This is the backbone of a small cup lift: it ties motor, lead screw and guide together as one unit that is fitted to a post.

Datum: the post's front face, its centre line, and z = 0 at the carriage's lowest edge.

- Post: M4 threaded inserts at x ±12, z 45 and 350.
- Carriage: 66 mm high, 56 wide, travel 355 mm; it may stop against your part at both ends.
- Ball guide: rail 12 mm wide, 405 long, M3 screws at 125 pitch, first one 15 from its end.
- Lead screw 8 mm, axis 44 mm from the post. NEMA 17 motor below (pilot 22, four M3 on 31 square); a 10 mm bronze bush steadies the top.
- Two proximity switches, 12 × 28 mm, one M3 screw each, face the carriage at x = 25 at its end positions.

A jam puts 150 N on the carriage, 170 mm in front of the post. A wall stands 73 mm from the post. Damp, indoors. 240 a year.

Motor, guide and bush must stay in line, so one folded piece carries all three: a C of 5 mm 5052-H32, 70 mm wide. The alloy folds without cracking at a 7.5 mm inside radius, and anodising suits the damp.

The flanges are 421 mm apart, 355 of travel plus 66 of carriage, so they are also the end stops. They reach 68 mm, which covers the 42 mm motor on its 44 mm axis and stays 5 mm off the wall. In a jam the load and the screw's thrust, 126 mm apart, bend the back with 18,900 N·mm. At the upper inserts, where two holes leave 61 mm, that is 18,900 / (61 × 5² / 6) = 74 MPa, against about 193 at yield.

The rail starts 8 mm from each flange, just clear of the bend. Its M3 threads, at z 23, 148, 273 and 398, get ten pitches in 5 mm. The switches' threads are at z 22 and 399.

The bush's 10 mm hole is reamed. The motor's holes have play instead, 23 for the pilot and 3.8 for the screws, so that the screw is lined up with the bush before the motor is tightened. That play shifts the screw by 0.4 mm, but can't take out a lean: a flange folded half a degree out of square, which is usual on a press brake, puts the screw's top 421 × tan 0.5° = 3.7 mm off. The motor is therefore fitted with stainless shim strips between it and its flange, along its front or rear edge, until the screw enters the bush freely. Half a degree over the motor's 42 mm takes 42 × tan 0.5° = 0.37 mm, so the strips go up to 0.4 mm. They come in steps of 0.05 mm, each of which moves the screw's top by about 421 × 0.05 / 42 = 0.5 mm; the nearest step leaves half of that at most, and the play takes it up. Threads and fits are drilled in a jig after folding.

The part in FreeCAD (millimetres):

```python
"""Lift mast."""

import FreeCAD as App
import Part
from FreeCAD import Vector

STOUT = 5
UPRIGHT_SCREWS = (380, 630, 935)
SCREW_PAIR = 12
TRAVEL = 355
FOOT = 585
MAST_W = 70
MAST_REACH = 68
SCREW_Y = -44
CARRIAGE_H = 66
STOUT_BEND, RAIL_END = 1.5 * STOUT, 8  # inside radius; the guide stops short of it
RAIL_PITCH = 125
NEMA_HOLES = 31
SWITCH_X = 25


def corners(w, h, x=0, y=0):
    return [(x + i * w / 2, y + j * h / 2) for i in (-1, 1) for j in (-1, 1)]


def round_backed(back, low, high, radius):
    """A block from the flanges' free ends to the given back, with its two back edges rounded."""
    block = Part.makeBox(MAST_W, MAST_REACH + back, high - low, Vector(-MAST_W / 2, -MAST_REACH, low))
    edges = [e for e in block.Edges if abs(e.CenterOfMass.y - back) < 1e-3 and abs(e.CenterOfMass.x) < 1e-3]
    return block.makeFillet(radius, edges)


mast_height = TRAVEL + CARRIAGE_H
top = mast_height + STOUT

gaps = (mast_height - 2 * RAIL_END - 20) // RAIL_PITCH
rail_holes = [(0, mast_height / 2 + RAIL_PITCH * (k - gaps / 2)) for k in range(gaps + 1)]
switch_points = [(SWITCH_X, 22), (SWITCH_X, mast_height - 22)]
mast_screws = [(x, z - FOOT) for z in UPRIGHT_SCREWS[1:] for x in (-SCREW_PAIR, SCREW_PAIR)]

mast = round_backed(0, -STOUT, top, STOUT_BEND + STOUT).cut(round_backed(-STOUT, 0, mast_height, STOUT_BEND))

# NEMA 17, with room to line the screw up; shims between motor and flange take out the flange's lean
holes = [Part.makeCylinder(23 / 2, STOUT, Vector(0, SCREW_Y, -STOUT))]
holes += [Part.makeCylinder(3.8 / 2, STOUT, Vector(x, y, -STOUT))
          for x, y in corners(NEMA_HOLES, NEMA_HOLES, 0, SCREW_Y)]

# M4 clearance
holes += [Part.makeCylinder(4.5 / 2, STOUT, Vector(x, 0, z), Vector(0, -1, 0)) for x, z in mast_screws]

# M3 threads for the rail and the switches
holes += [Part.makeCylinder(3 / 2, 8, Vector(x, -STOUT, z), Vector(0, 1, 0)) for x, z in rail_holes + switch_points]

# reamed hole for the screw's upper end
holes.append(Part.makeCylinder(10 / 2, 7, Vector(0, SCREW_Y, top), Vector(0, 0, -1)))

result = mast.cut(holes).removeSplitter()
Part.show(result)
```
